A quadcopter's flight camera hangs between two upright metal plates, and one of these on each side must hold it, let it tilt by hand and keep motor vibration out of the picture. Measured outward from a plate's inner face, the plate is 2.5 mm thick with a 7.5 mm bore, and the camera's side lies 3.5 mm inward. An arc slot in the plate, 3.4 mm wide and 7.2 mm from the bore's axis, is there to limit the tilt to 45 degrees.

The camera is fixed by an M2 screw with a shoulder 3 mm in diameter and 6 mm long and a 5.5 mm head. No metal may join camera and plate, and the angle must hold without tools. Expect rain and cold; 1,000 are needed a year.

Silicone stays soft in the cold and gives both damping and friction, so one moulded grommet does the whole job. Its hub is 7.9 mm for the 7.5 mm bore, and that squeeze resists turning. An 11 mm flange on the inside and an 8.8 mm bead on the outside keep it in the plate; the bead is soft enough to push through the bore and to strip from the mould.

An 8 mm boss reaches the 3.5 mm to the camera. The whole damper is 7 mm long against a 6 mm shoulder, so the screw tightens on the camera with the silicone squeezed by 1 mm. The hole is 2.8 mm and grips the shoulder.

A 3 mm lug on an arm of the flange runs in the slot and stops at its ends, silicone against metal. The holding friction is still to be tested.

CAD program (FreeCAD, mm):

```python
"""Camera damper. A grommet with a stop lug: z = 0 lies on the cage plate's inner face and z points outward; the camera is screwed against its boss."""

import FreeCAD as App
import Part
from FreeCAD import Vector

SQUEEZE = 0.2
CAGE_X = 17
CAGE_T, WEB_T = 8, 2.5
CAMERA_W = 19
M2_SHOULDER_D = 3
DAMPER_BORE, DAMPER_SQUEEZE, DAMPER_FLANGE_D, DAMPER_FLANGE_T = 7.5, 0.4, 11, 1.5
DAMPER_BEAD_D, DAMPER_BEAD_T, DAMPER_BOSS_D, DAMPER_BOSS_H = 8.8, 1, 8, CAGE_X - CAGE_T / 2 - CAMERA_W / 2
LUG_D = 3
LUG_RADIUS = 7.2
LUG_ARM_W = 4.6

hub, flange, bead, boss = (DAMPER_BORE + DAMPER_SQUEEZE) / 2, DAMPER_FLANGE_D / 2, DAMPER_BEAD_D / 2, DAMPER_BOSS_D / 2

grommet = [
    Part.makeCylinder(boss, DAMPER_BOSS_H - DAMPER_FLANGE_T, Vector(0, 0, -DAMPER_BOSS_H)),
    Part.makeCylinder(flange, DAMPER_FLANGE_T, Vector(0, 0, -DAMPER_FLANGE_T)),
    Part.makeCylinder(hub, WEB_T),
    Part.makeCylinder(bead, DAMPER_BEAD_T / 3, Vector(0, 0, WEB_T)),
    Part.makeCone(bead, DAMPER_BORE / 2, DAMPER_BEAD_T * 2 / 3, Vector(0, 0, WEB_T + DAMPER_BEAD_T / 3)),
]

# Lug arm, with a round outer end
w = LUG_ARM_W / 2
a, b = Vector(-w, 0, 0), Vector(-w, -LUG_RADIUS, 0)
c, d = Vector(w, -LUG_RADIUS, 0), Vector(w, 0, 0)
outline = Part.Wire([
    Part.LineSegment(a, b).toShape(),
    Part.Arc(b, Vector(0, -LUG_RADIUS - w, 0), c).toShape(),
    Part.LineSegment(c, d).toShape(),
    Part.LineSegment(d, a).toShape(),
])
arm = Part.Face(outline).extrude(Vector(0, 0, -DAMPER_FLANGE_T))
lug = Part.makeCylinder(LUG_D / 2, WEB_T, Vector(0, -LUG_RADIUS, 0))

part = grommet[0].multiFuse(grommet[1:] + [arm, lug]).removeSplitter()

# Screw hole, right through
hole = Part.makeCylinder((M2_SHOULDER_D - SQUEEZE) / 2, DAMPER_BOSS_H + WEB_T + DAMPER_BEAD_T + 2, Vector(0, 0, -DAMPER_BOSS_H - 1))

result = part.cut(hole).removeSplitter()
Part.show(result)
```
